A piston pulls this part back 10.5 mm, and it must draw three jaws inward 1.85 mm each, and push them out again. Zero is its back face, forward positive.

It slides in an 80 mm bore and is the only guide of the piston assembly. A partition lies at -0.5 mm when it is fully back; a cover lies at 26 mm when it is forward.

The rod has a 31.75 mm shoulder and a 21.96 mm pilot, 4 mm long, tapped for an M12 x 25 screw.

Each jaw has a hooked head 26 mm wide and 8.94 mm thick on an 11 mm neck with 1.5 mm fillets. With the jaws open, the head's inner face is 15 mm from the centre at 25.5 mm height and leans outward toward the back. The jaw's body begins 18 mm beyond that face. Each head pulls with 13.8 kN, over 18 mm at worst. Greased; 1,000 a year.

The ratio 1.85 / 10.5 sets the slots at 10 degrees, converging to the front. They slide under load, so the wedge is 16MnCr5: turned, slotted by indexing three times, case hardened and ground.

Each T-slot is 9 mm high with an 11.5 mm mouth. Its lips are 8.5 mm thick and fill most of the space up to the jaw's body. Their edges are chamfered 1.5 mm to clear the neck's fillets. The hooks then bear on about 2 x 5.5 x 18 mm, or 70 MPa on average. The lip's root is the weak place, so each slot ends in a drilled 10 mm hole on either side, which rounds the root and gives the grinding wheel a run-out.

It is 25.5 mm long and stays inside its bore through the whole stroke, with 0.05 mm of play. A 12.5 mm deep counterbore sinks the M12 head. Lead-ins of 0.8 mm at the front help it over three heads at once.

CAD program (CadQuery, mm):

```python
"""Wedge. Three T-slots that converge to the front: drawn back, it pulls the jaws in."""

from math import cos, radians, sin, tan
import cadquery as cq

JAWS = 3
JAW_ANGLES = [k * 360 / JAWS for k in range(JAWS)]
WEDGE_ANGLE = 10
SLOPE = tan(radians(WEDGE_ANGLE))
PLAY = 0.05  # running fits; it comes off the inner piece
EDGE = 0.5  # edge breaks and lead-ins
CLEARANCE = {4: 4.5, 5: 5.5, 6: 6.6, 10: 11, 12: 13.5}  # ISO 273 medium
RIM_CHAMFER = 1
PILOT_D, PILOT_L = 22, 4  # centres the wedge
WEDGE_M = 12
WEDGE_D = 80  # the bore that guides the wedge; the master jaws go in through it
WEDGE_L = 25.5
TRACK_R = 15  # floor of the inclined T-slots, at the wedge's front
TRACK_H, TRACK_NECK, TRACK_LEAD = 9, 11.5, 0.8
TRACK_END_D, TRACK_END = 10, 15  # a drilled hole at each side rounds the root of the lip, and lets the wheel run out
TRACK_MID = TRACK_R + TRACK_H / 2 / cos(radians(WEDGE_ANGLE))
TRACK_MOUTH, NECK_MOUTH = TRACK_H + 2 * TRACK_LEAD, TRACK_NECK + 2 * TRACK_LEAD
LIP_TOP, LIP_CHAMFER = 17.5, 1.5  # the flat over the lips, from the slot's floor; the chamfers clear the fillets of the jaw's neck
WEDGE_CBORE_D, WEDGE_CBORE = 19, 12.5


def polar(r, angle):
    return (r * cos(radians(angle)), r * sin(radians(angle)))


def track_plane(front, angle=0):
    """Square to a T-slot of the wedge, whose front is at that z: x runs across the slot's floor, y outward from it."""
    return cq.Plane(origin=(*polar(TRACK_R, angle), front), xDir=(*polar(1, angle + 90), 0), normal=(*polar(SLOPE, angle), -1))


def mirrored(half):
    """A symmetric outline from its (y, z) half."""
    return [*half, *[(-y, z) for y, z in reversed(half)]]


def wedge_profile():
    """Pilot bore and outside as (r, z) from the back, and the screw's counterbore from the front."""
    rim, pilot, hole, seat = (WEDGE_D - PLAY) / 2, PILOT_D / 2, CLEARANCE[WEDGE_M] / 2, WEDGE_L - WEDGE_CBORE
    socket = [(pilot + EDGE, 0), (pilot, EDGE), (pilot, PILOT_L + EDGE), (hole, PILOT_L + EDGE)]
    outside = [(rim - RIM_CHAMFER, 0), (rim, RIM_CHAMFER), (rim, WEDGE_L - RIM_CHAMFER), (rim - RIM_CHAMFER, WEDGE_L)]
    counterbore = [(WEDGE_CBORE_D / 2, WEDGE_L), (WEDGE_CBORE_D / 2, seat), (hole, seat)]
    return socket, outside, counterbore


socket, outside, counterbore = wedge_profile()
tip, root, rim = TRACK_NECK / 2, TRACK_NECK / 2 + LIP_CHAMFER, WEDGE_D / 2
track = mirrored([(TRACK_END, 0), (TRACK_END, TRACK_H), (root, TRACK_H), (tip, TRACK_H + LIP_CHAMFER), (tip, LIP_TOP - LIP_CHAMFER),
                  (root, LIP_TOP), (rim, LIP_TOP), (rim, rim)])
wedge = (
    cq.Workplane("XZ")
    .polyline([*reversed(socket), *outside, *counterbore])
    .close()
    .revolve(360, (0, 0, 0), (0, 1, 0))
)
for angle in JAW_ANGLES:
    plane = track_plane(WEDGE_L, angle)
    slot = cq.Workplane(plane).polyline(track).close().extrude(WEDGE_L + 10, both=True)
    ends = (
        cq.Workplane(plane)
        .pushPoints([(TRACK_END, TRACK_H / 2), (-TRACK_END, TRACK_H / 2)])
        .circle(TRACK_END_D / 2)
        .extrude(WEDGE_L + 10, both=True)
    )
    wedge = wedge.cut(slot).cut(ends)
    # Lead-ins for the jaw's head and neck
    for length, width, at, turn in ((2 * TRACK_END, TRACK_MOUTH, TRACK_MID, 90), (rim, NECK_MOUTH, TRACK_R + TRACK_H + rim / 2, 0)):
        lead_in = (
            cq.Workplane("XY", origin=(0, 0, WEDGE_L))
            .center(at, 0)
            .slot2D(length + width, width, turn)
            .extrude(-2 * TRACK_LEAD, taper=45)
            .rotate((0, 0, 0), (0, 0, 1), angle)
        )
        wedge = wedge.cut(lead_in)

result = wedge
```
